This member closes the foot of a welded, floor-standing cabinet frame, between a front and a rear post, each 40 mm square, that stand 900 mm apart. Measured from its front end and underside, the frame's long sills (40 wide, 50 high) lie level with it from 0 to 50 mm, and on the heaviest frame two floor bearers, 40 mm wide, land on one side of it, centred at 525 and 795 mm, each with 1.1 kN of transformers. On one frame an end panel is held by M4 screws at 15 and 545 mm, 40 mm up. It stands indoors; 140 a year are needed across three kinds of frame, and one drawing should serve them all.

The neighbours ask for a straight member 900 mm long that lies flush with 40 × 50 mm sills, so I take the same box tube in S235, sawn square, welded in and enamelled with the frame.

The wall is 3 mm. Taken as a beam on its ends, the front reaction is 1.1 × (375 + 105) / 900 = 0.59 kN, and the moment under the first bearer is 0.59 × 525 = 308 N·m. With a section modulus of about 6,600 mm³ that is 47 MPa, far below the 235 MPa yield. Strength would allow less, but the wall also carries the panel's threads: 3 mm gives an M4 screw about four turns without inserts.

The two threads go into one side wall only, at 15 and 545 mm. Every sill gets them, though only one frame uses them. Two spare holes cost less than a second part that can be mixed up at the welding bench. One of them can get in the way, though: the first bearer reaches from 505 to 545 mm, so on the threaded side its weld would run over the hole at 545 mm. On that frame the sill is therefore welded in with its threads on the side away from the bearers, turned end for end where need be.

The part in OpenSCAD (millimetres):

```openscad
// Cross sill.

$fn = 96;

DEPTH = 980;
BOX = 40; // frame tube
RAIL_H = 50;
BOX_WALL = 3;
FOOT_H = 6;
INNER_DEPTH = DEPTH - 2 * BOX;
COVER_Z = 230;
COVER_SCREW = 184;
SIDE_PANEL_Y = 320;
SIDE_SCREW = 265;

LOW_SCREW_UP = COVER_Z - COVER_SCREW - FOOT_H;
SIDE_SCREW_YS = [for (s = [-SIDE_SCREW, SIDE_SCREW]) SIDE_PANEL_Y + s - BOX];

eps = 0.01;

module rounded_rectangle(w, h, r) {
    offset(r = r) offset(delta = -r) square([w, h], center = true);
}

// Tube along y, with its low corner at the origin.
module box_tube(size, wall = BOX_WALL) {
    translate([size[0] / 2, size[1], size[2] / 2])
        rotate([90, 0, 0])
            linear_extrude(size[1])
                difference() {
                    rounded_rectangle(size[0], size[2], 1.5 * wall);
                    rounded_rectangle(size[0] - 2 * wall, size[2] - 2 * wall, 0.5 * wall);
                }
}

difference() {
    box_tube([BOX, INNER_DEPTH, RAIL_H]);
    for (y = SIDE_SCREW_YS)
        translate([-eps, y, LOW_SCREW_UP])
            rotate([0, 90, 0])
                cylinder(d = 4, h = BOX_WALL + 2 * eps);
}
```
